The inner half of a hanging robot's upper arm turns in the shoulder's fork and carries the outer half, with peaks of 840 N m about the joint and 800 N m sideways; it also has to be a sealed way for cables. From the joint axis and the arm's middle plane: the fork leaves 92 to the gear side, 93 to the other and 103 in radius. The gear's output, 90 across with eight M10 threads on 68, faces it at 49, with a gear body of 127 and a seal of 127 x 145 x 8 outside that; the far end takes a bearing 90 x 115 x 13 behind a seal 96 x 120 x 7. The outer half, 160 deep and 144 wide, bolts on at 360 with M10 at (±64, ±28), pins of 8 at (±55, 0) and an 84 opening, stop pads press 90 from the axis, a pin of 10 through the fork enters the far end 75 from the axis, toward the outer half, to set the zero and to lock the joint, and 40 are made a year.

A closed box is stiff both ways and seals itself, and at 40 a year a cored sand casting in A356 is the cheap way to get one. The walls are 5, but about 4 behind a shallow panel in the underside. At the joint with the outer half, the top and bottom flats alone, 100 wide and 155 apart, give a section modulus of about 75 cm³, so 840 N m makes 11 MPa.

The hub is 194 across and 180 long, which leaves 2 and 3 mm in the fork. The gear sinks 41 into it and bolts to a floor 12 thick, where each M10 holds 840 / (0.034 × 8) = 3.1 kN by friction.

The stop pads push with 840 / 0.09 = 9.3 kN, too much for a bare 5 mm wall, so a bulkhead 8 thick stands behind them, with a hole for the cables. The end flange is 10 thick, with bosses that take M10 threads 19 deep.

The part in CadQuery (millimetres):

```python
"""Upper arm root: x runs from the joint's axis toward the outer half, y down, and z along the axis toward the gear."""

import cadquery as cq

WALL = 5  # cast links
BLEND = 6  # where a link runs into its hub
BOND = 0.06  # play of a bonded seat
LEAD = 0.5  # lead-in chamfer
POINT = 0.18  # of a 140 degree drill, in diameters
PITCH = {10: 1.5}
CLEAR = {10: 11}

# shoulder
HUB, HUB_R, CHEEK = 90, 97, 130
BODY_D, GEAR_LENGTH = 127, 66  # cup gear, size 40
OUT_D, OUT_PCD, OUT_M, OUT_SEAT = 90, 68, 10, 21
SEAL_D, FAR_BOSS, FLOOR = 145, 128, 12
ZERO, ZERO_D = (75, 0), 10
RING_WEB = 15
SHOULDER_PAD_AT = 90
SEAM = 360
CREASE_R = 6
ROOT_ROWS = [(0, 88, 68, 87, 87), (120, 85, 62, 83, 83), (240, 82, 55, 77, 77), (SEAM, 80, 50, 72, 72)]
ROOT_PANEL, ROOT_PANEL_AT = (160, 76, 1), 265  # sunk in the underside
FAR_BEARING = (90, 115, 13)
FAR_SEAL, FAR_SEAL_SEAT = (96, 120, 7), 8  # it lies outside the far bearing, in a seat so deep
SEAM_FLANGE, SEAM_HOLE, SEAM_BOLTS, SEAM_DOWELS = 10, 84, [(y, z) for y in (-64, 64) for z in (-28, 28)], [(-55, 0), (55, 0)]
OUTPUT_LEVEL = CHEEK - RING_WEB - GEAR_LENGTH


def drum(d, z0, z1, at=(0, 0)):
    return cq.Workplane("XY", origin=(*at, z0)).circle(d / 2).extrude(z1 - z0)


def drum_along_x(d, x0, x1):
    return cq.Workplane("YZ", origin=(x0, 0, 0)).circle(d / 2).extrude(x1 - x0)


def slab(x0, x1):
    return cq.Workplane("XY").box(x1 - x0, 200, 200).translate(((x0 + x1) / 2, 0, 0))


def turned(points):
    """Revolves (radius, height) points about z."""
    return cq.Workplane("XZ").polyline(points).close().revolve(360, (0, 0, 0), (0, 1, 0))


def bore(steps):
    """Steps: (diameter, depth, is a fit), the widest first, down from z = 0."""
    points, mouth = [(0, 0)], 0
    for d, depth, fit in steps:
        if fit:
            points += [(d / 2 + LEAD, -mouth), (d / 2, -mouth - LEAD)]
        else:
            points.append((d / 2, -mouth))
        points.append((d / 2, -depth))
        mouth = depth
    return turned(points + [(0, -mouth)])


def blind_hole(d, depth, core, deep):
    """A hole down from z = 0, with its narrower core drilled deeper."""
    return turned([
        (0, 0), (d / 2, 0), (d / 2, -depth), (core / 2, -depth), (core / 2, -deep), (0, -deep - POINT * core),
    ]).val()


def arm_section(row, inset=0):
    """Flat above and below, with two bulging sides."""
    x, deep, crease, near, far = row[0], *(size - inset for size in row[1:])
    return (
        cq.Sketch()
        .arc((deep, crease), (0, near), (-deep, crease))
        .segment((-deep, crease), (-deep, -crease))
        .arc((-deep, -crease), (0, -far), (deep, -crease))
        .segment((deep, -crease), (deep, crease))
        .assemble()
        .vertices()
        .fillet(CREASE_R - inset / 2)
        .moved(cq.Location((0, 0, x)))
    )


def root_skin(inset=0):
    skin = (
        cq.Workplane("YZ")
        .placeSketch(*[arm_section(row, inset) for row in ROOT_ROWS])
        .loft()
        .union(drum(2 * (HUB_R - inset), -2 * HUB, 2 * HUB))
    )
    if not inset:
        # where the arm meets the hub
        skin = skin.edges(cq.selectors.BoxSelector((30, -98, -95), (98, 98, 95))).fillet(BLEND)
    skin = skin.intersect(cq.Workplane("XY").box(600, 400, 2 * (HUB - inset)).translate((100, 0, 0)))
    if not inset:
        (x0, deep0, *_), (x1, deep1, *_) = ROOT_ROWS[2:]
        slope = (deep1 - deep0) / (x1 - x0)
        underside = cq.Plane(
            (ROOT_PANEL_AT, deep0 + slope * (ROOT_PANEL_AT - x0) - ROOT_PANEL[2], 0), (1, slope, 0), (-slope, 1, 0)
        )
        panel = cq.Sketch().rect(*ROOT_PANEL[:2]).vertices().fillet(6)
        skin = skin.cut(cq.Workplane(underside).placeSketch(panel).extrude(3, taper=-30))
    return skin


def seam_bosses(length):
    return (
        cq.Workplane("YZ", origin=(SEAM - length, 0, 0))
        .pushPoints(SEAM_BOLTS)
        .circle(10)
        .extrude(length)
        .pushPoints([(1.2 * y, z) for y, z in SEAM_BOLTS])
        .rect(0.4 * 64, 20)
        .extrude(length)
    )


def hub_room(room):
    """Takes the gear's pocket and the far bearing's boss out of a link's room, and opens the hub at both ends."""
    return (
        room.cut(drum(2 * HUB_R, HUB - 13, HUB))
        .cut(drum(BODY_D + 14, OUTPUT_LEVEL - FLOOR - 1, HUB))
        .cut(drum(2 * HUB_R, -HUB, 8 - HUB))
        .cut(drum(FAR_BOSS, -HUB, FAR_SEAL_SEAT + FAR_BEARING[2] + 4 - HUB))
        .cut(drum(ZERO_D + 16, -HUB, 17 - HUB, ZERO))
        .union(drum(FAR_BEARING[1] - 7, -HUB - 30, 0))
        .union(drum(OUT_PCD - 24, 0, HUB))
        .union(drum(BODY_D - 1, OUTPUT_LEVEL + 5, HUB + 30))
    )


def root_room():
    room = (
        root_skin(WALL)
        .cut(slab(SEAM - SEAM_FLANGE, SEAM + 1))
        .cut(seam_bosses(30))
        .cut(slab(SHOULDER_PAD_AT + 2, SHOULDER_PAD_AT + 10))  # a bulkhead behind the stop pads
        .union(drum_along_x(SEAM_HOLE + 16, SHOULDER_PAD_AT, SHOULDER_PAD_AT + 12))
        .union(drum_along_x(SEAM_HOLE, SEAM - 20, SEAM + 40))
    )
    return hub_room(room)


root = root_skin().cut(root_room())

# hub bores
deep = HUB - OUTPUT_LEVEL
gear_bore = bore([(SEAL_D, 8, True), (BODY_D + 3, deep - 3, False), (OUT_D, deep, True)])
far_bore = bore([(FAR_SEAL[1], FAR_SEAL_SEAT, True), (FAR_BEARING[1] + BOND, FAR_SEAL_SEAT + FAR_BEARING[2], True)])
root = root.cut(gear_bore.translate((0, 0, HUB)))
root = root.cut(far_bore.rotate((0, 0, 0), (1, 0, 0), 180).translate((0, 0, -HUB)))

# output screws and their seats
floor = OUTPUT_LEVEL - FLOOR
hub_circle = (OUT_PCD / 2, 22.5, 360, 8)
root = root.cut(
    cq.Workplane("XY", origin=(0, 0, floor)).polarArray(*hub_circle).circle(CLEAR[OUT_M] / 2).extrude(FLOOR)
)
root = root.cut(
    cq.Workplane("XY", origin=(0, 0, floor - 1)).polarArray(*hub_circle).circle(OUT_SEAT / 2).extrude(1)
)

# zero pin
zero_hole = blind_hole(ZERO_D, 11, ZERO_D - 0.2, 12)
root = root.cut(
    cq.Workplane(cq.Plane((ZERO[0], ZERO[1], -HUB), (1, 0, 0), (0, 0, -1)))
    .pushPoints([(0, 0)])
    .eachpoint(lambda loc: zero_hole.moved(loc), True)
)

# seam bolts and dowels
bolt_hole = blind_hole(10, 19, 10 - PITCH[10], 19 + 2 * PITCH[10])
root = root.cut(
    cq.Workplane("YZ", origin=(SEAM, 0, 0))
    .pushPoints(SEAM_BOLTS)
    .eachpoint(lambda loc: bolt_hole.moved(loc), True)
)
root = root.cut(
    cq.Workplane("YZ", origin=(SEAM, 0, 0)).pushPoints(SEAM_DOWELS).circle(8 / 2).extrude(-SEAM_FLANGE)
)

result = root
```
